A rolling floor stand has a low three-sided tray as its base. This part closes the tray from below and keeps its shape. Sizes are from the stand's upright axis.

- Three box tubes, 20 mm wide, form the sides; their outer faces lie 184 mm from the axis.
- Three upright corner plates, 8 mm thick and 124 mm wide, lie between the sides, with inner faces at 262 mm.
- The part lies under all six and is joined permanently to the sides.
- A 30 mm square post slides down the axis and must be able to pass through. Two of its faces are parallel to one of the corner plates.
- A push of 200 N at any corner must not skew the tray.
- Four a year, painted, used indoors.

A flat sheet is stiff in its own plane, which is just what keeps three tubes from skewing. I use 2 mm S235, cut by laser and welded to the tray.

The outline is a hexagon with three long and three short edges. The long edges lie 180 mm from the axis, 4 mm inside the tubes' outer faces. The short ones, 108 mm long, lie at 266 mm, halfway under the corner plates. So the sheet is set back by about 4 mm all round, and the seam along each side has a step for a fillet weld that can be reached from outside.

The hole in the middle is 38 mm square with 6 mm corners. It leaves 4 mm on each side of the post, enough for the tray's welding errors, since the post is not guided here.

The model, in FreeCAD:

```python
"""Tray floor."""

import FreeCAD as App
import Part
from FreeCAD import Vector

BOTH = (-1, 1)
THIRDS = (0, 120, 240)


def spot(frame, x=0.0, y=0.0, z=0.0):
    """A point of a frame, in its parent's coordinates."""
    return frame.multVec(Vector(x, y, z))


TRAY_CORNER = 262
TRAY_FLOOR_T = 2
TRAY_HOLE = 38
CORNER_W, CORNER_T = 124, 8

frames = [App.Placement(Vector(0, 0, 0), App.Rotation(Vector(0, 0, 1), a)) for a in THIRDS]
points = [spot(f, TRAY_CORNER + CORNER_T / 2, s * (CORNER_W / 2 - 8)) for f in frames for s in BOTH]
floor = Part.Face(Part.makePolygon(points + [points[0]])).extrude(Vector(0, 0, TRAY_FLOOR_T))

hole = Part.makeBox(TRAY_HOLE, TRAY_HOLE, TRAY_FLOOR_T + 2, Vector(-TRAY_HOLE / 2, -TRAY_HOLE / 2, -1))
uprights = [e for e in hole.Edges if abs(e.Vertexes[0].Z - e.Vertexes[-1].Z) > 1]
hole = hole.makeFillet(6, uprights)

result = floor.cut(hole)
Part.show(result)
```
